Front, roof and back of a robot's cabinet need a cover against splashes and disinfectant. The arm stands on the frame, not on this cover.

- Datum: mid-plane x, y rearward, z from the floor. The front rises from (y −349, z 386), leaning back 14.5°; the rear from (y 287, z 386), leaning forward 4°; the roof is at z 830. The side covers follow this outline with radii of 90 in front and 125 behind. Their edges run from x ±240 at the foot to ±201 at the roof.
- Front, distance up the face: screen insert 355 × 229 at 211; round insert 62 at 52; speakers 57 at x ±108, 52; camera 14.6 at 345; window insert 41 × 24 at 387.
- Rear, seen from behind: door 278 × 268 at 171; 22 mm fittings at (186, 96), (−178, 170), (±178, 260); screws at (±170, 16).
- Roof: arm dish 235 × 214 at y 64; lead seal 24 × 62 at y −137; M4 at (±148, −48) and (−61, −81).
- 10 a year.

All three faces are flat and join in two plain bends, so one sheet covers them without a seam on the roof. I take 4 mm ABS, cut it flat on a router with a 3 mm cutter and bend it hot over formers of radius 86 and 121, which gives 90 and 125 outside. A laser is out: ABS melts and burns under it, and gives off hydrogen cyanide. No mould is needed for ten a year.

The side edges stop 1 mm short of the side covers, so those come off on their own. The inserts for screen, camera and window get about 0.3 mm of play all round, and the door 1 mm. Each speaker sits behind a round field of seven slots, 4 mm wide, so the sheet itself is the grille. But the slots are open, and as the face leans back 14.5°, their lower edges slope inward and lead splashes to the speakers. The sheet alone does not keep liquid out there, so the seal must lie behind it. I ask the speakers' designer for a splash-proof type, its front to IP65, with a ring of closed-cell EPDM 57 × 62 × 1 between its flange and its seat. The screen insert also carries the speakers, and is bonded to the sheet with an unbroken bead round each field, so nothing creeps in between. The seats lie 10 mm behind the sheet: about 0.4 ml can stand in front of each speaker until it dries. IP65 covers jets of water, not standing disinfectant, so I ask for a cone and surround that bear this too. Until such speakers and their rings are fitted, splashes still get in here.

Most openings lie in the flat faces. The dish opening runs about 33 mm into the rear bend; the window runs about 11 mm into the front one, and the lead slot 3.5 mm. The flat pattern must allow for the bend there; the model still lacks it and has only the bent shape. The two roof screws at x ±148 are countersunk flush.

The part in FreeCAD (millimetres):

```python
"""Hood."""

import FreeCAD as App
import Part
from FreeCAD import Vector
import math

CABINET_Z = 386
ROOF_Z = 830
FRONT_Y, FRONT_LEAN = -349, 14.5  # the front plane at the cabinet's foot
REAR_Y, REAR_LEAN = 287, 4
BROW_R = 90
NAPE_R = 125
SIDE_X = 266
SIDE_LEAN = 5
SIDE_DEPTH = 26  # the side covers carry the rounded edge, so their seam lies on the hood
HOOD_WALL = 4
GAP = 1
SCREEN_V = 211
RECESS = (356, 230)
RECESS_R = (3, 15)
SPEAKER_U = 108
SPEAKER_V = 52
GRILLE = (57, 7, 4)  # open slots: only splash-proof speakers, sealed to their seats, will keep the liquid out
EYE_WELL = (63, 50, 10)
LENS_V = 345
LENS_D = 15
WINDOW_V = 387
WINDOW = (42, 25)
DISH = (236, 216)
DISH_Y = 64
DISH_R = 60
CABLE_SLOT = (24, 62)
CABLE_SLOT_Y = -137
ROOF_SCREW = (148, -48)
PANEL_HOLE = 22.5
DOOR = (280, 270)
DOOR_V = 171
FILLER_AT = (186, 96)
BUTTONS = {"Brake release button": (-178, 170), "Arm release button": (-178, 260), "Reset button": (178, 260)}
FOOT_Z = 817
CLEAR = {3: 3.4, 4: 4.5, 5: 5.5, 6: 6.6, 8: 9, 10: 11}


def cos(angle):
    return math.cos(math.radians(angle))


def tan(angle):
    return math.tan(math.radians(angle))


def both(points):
    return [(side * x, y) for x, y in points for side in (-1, 1)]


def leaning(origin, turn, lean):
    """A wall's frame: x runs along the wall, y up the wall, z outward."""
    return App.Placement(origin, App.Rotation(Vector(0, 0, 1), turn) * App.Rotation(Vector(1, 0, 0), 90 - lean))


XY = App.Placement()
SIDES = {
    1: leaning(Vector(SIDE_X, 0, CABINET_Z), 90, SIDE_LEAN),
    -1: leaning(Vector(-SIDE_X, 0, CABINET_Z), -90, SIDE_LEAN),
}
FRONT = leaning(Vector(0, FRONT_Y, CABINET_Z), 0, FRONT_LEAN)
REAR = leaning(Vector(0, REAR_Y, CABINET_Z), 180, REAR_LEAN)
HOOD_EDGE, REAR_SCREWS = 1.2, [(-170, 16), (170, 16)]
CONDUIT_FOOT = (-61, -81)


def block(x0, x1, y0, y1, z0, z1, on=XY):
    box = Part.makeBox(x1 - x0, y1 - y0, z1 - z0, Vector(x0, y0, z0))
    return box.transformed(on.toMatrix())


def rounded_wire(width, height, radii, at=(0, 0), z=0):
    """A rectangle with one radius for its lower corners and one for its upper."""
    low, high = radii
    arcs = []
    for sx, sy, r, start in ((1, -1, low, -90), (1, 1, high, 0), (-1, 1, high, 90), (-1, -1, low, 180)):
        centre = Vector(at[0] + sx * (width / 2 - r), at[1] + sy * (height / 2 - r), z)
        arcs.append([
            centre + Vector(r * math.cos(math.radians(a)), r * math.sin(math.radians(a)), 0)
            for a in (start, start + 45, start + 90)
        ])
    edges = []
    for arc, following in zip(arcs, arcs[1:] + arcs[:1]):
        edges.append(Part.Arc(*arc).toShape())
        edges.append(Part.LineSegment(arc[2], following[0]).toShape())
    return Part.Wire(edges)


def pad(width, height, radii, z0, z1, at=(0, 0), on=XY):
    """A rectangle with round corners, extruded."""
    face = Part.Face(rounded_wire(width, height, radii, at, z0))
    return face.extrude(Vector(0, 0, z1 - z0)).transformed(on.toMatrix())


def holes(points, d, z0, z1, on=XY):
    return [Part.makeCylinder(d / 2, z1 - z0, Vector(x, y, z0)).transformed(on.toMatrix()) for x, y in points]


def sink_d(d):
    return round(2.24 * d + 0.1, 1)


def countersinks(points, d, depth, z, above=3):
    """Clearance holes with 90 degree seats, sunk from the height z."""
    r, top = CLEAR[d] / 2, sink_d(d) / 2
    tools = []
    for x, y in points:
        bore = Part.makeCylinder(r, depth + r - top, Vector(x, y, z - depth))
        seat = Part.makeCone(r, top + above, top - r + above, Vector(x, y, z + r - top))
        tools.append(bore.fuse(seat))
    return tools


def front_y(z):
    return FRONT_Y + (z - CABINET_Z) * tan(FRONT_LEAN)


def rear_y(z):
    return REAR_Y - (z - CABINET_Z) * tan(REAR_LEAN)


def cabinet_prism(inset=0, floor=300):
    """The cabinet's outline from the side, drawn across the whole width."""
    front, rear, roof = inset / cos(FRONT_LEAN), inset / cos(REAR_LEAN), ROOF_Z - inset
    brow, nape = front_y(roof) + front, rear_y(roof) - rear
    outline = [(front_y(floor) + front, floor), (rear_y(floor) - rear, floor), (nape, roof), (brow, roof)]
    points = [Vector(-300, y, z) for y, z in outline]
    prism = Part.Face(Part.makePolygon(points + points[:1])).extrude(Vector(600, 0, 0))
    for y, radius in ((brow, BROW_R - inset), (nape, NAPE_R - inset)):
        corner = Vector(0, y, roof)
        prism = prism.makeFillet(radius, [e for e in prism.Edges if (e.CenterOfMass - corner).Length < 0.01])
    return prism


def dish_opening():
    """The opening in the roof; its rear edge stands square to the bent sheet."""
    wires = [
        rounded_wire(DISH[0], DISH[1] + longer, (DISH_R, DISH_R), (0, DISH_Y + longer / 2), z)
        for z, longer in ((FOOT_Z - 1, -2), (ROOF_Z + 2, 2))
    ]
    return Part.makeLoft(wires, True, True)


def grille(d, count, width, at, on):
    slots = []
    r = width / 2
    for k in range(count):
        v = (d - width) * (k / (count - 1) - 0.5)
        x = round(2 * math.sqrt(d * d / 4 - v * v)) / 2 - r
        c = Vector(at[0], at[1] + v, -10)
        a, b = c + Vector(-x, -r, 0), c + Vector(x, -r, 0)
        e, f = c + Vector(x, r, 0), c + Vector(-x, r, 0)
        outline = Part.Wire([
            Part.LineSegment(a, b).toShape(),
            Part.Arc(b, c + Vector(x + r, 0, 0), e).toShape(),
            Part.LineSegment(e, f).toShape(),
            Part.Arc(f, c + Vector(-x - r, 0, 0), a).toShape(),
        ])
        slots.append(Part.Face(outline).extrude(Vector(0, 0, 20)).transformed(on.toMatrix()))
    return slots


def make_hood():
    """Front, roof and back: one sheet, bent hot."""
    hood = cabinet_prism().cut(cabinet_prism(HOOD_WALL))
    for plane in SIDES.values():
        hood = hood.cut(block(-500, 500, -200, 600, -SIDE_DEPTH - GAP, 200, plane))
    for plane in (FRONT, REAR):
        hood = hood.cut(block(-300, 300, -150, HOOD_EDGE, -20, 20, plane))
    openings = [
        pad(*RECESS, RECESS_R, -10, 10, (0, SCREEN_V), FRONT),
        pad(*WINDOW, (5, 5), -10, 1, (0, WINDOW_V), FRONT),
    ]
    openings += holes([(0, LENS_V)], LENS_D, -10, 1, FRONT)
    openings += holes([(0, SPEAKER_V)], EYE_WELL[0], -10, 1, FRONT)
    for u in (-1, 1):
        openings += grille(*GRILLE, (u * SPEAKER_U, SPEAKER_V), FRONT)
    openings.append(pad(*DOOR, (12, 12), -10, 1, (0, DOOR_V), REAR))
    openings += holes([FILLER_AT, *BUTTONS.values()], PANEL_HOLE, -10, 1, REAR)
    openings += holes(REAR_SCREWS, CLEAR[4], -10, 1, REAR)
    openings.append(dish_opening())
    slot_r = CABLE_SLOT[0] / 2 - 1
    openings.append(pad(*CABLE_SLOT, (slot_r, slot_r), ROOF_Z - 10, ROOF_Z + 1, (0, CABLE_SLOT_Y)))
    openings += countersinks(both([ROOF_SCREW]), 4, 8, ROOF_Z)
    openings += holes([CONDUIT_FOOT], CLEAR[4], ROOF_Z - 10, ROOF_Z + 1)
    return hood.cut(openings).removeSplitter()


result = make_hood()
Part.show(result)
```
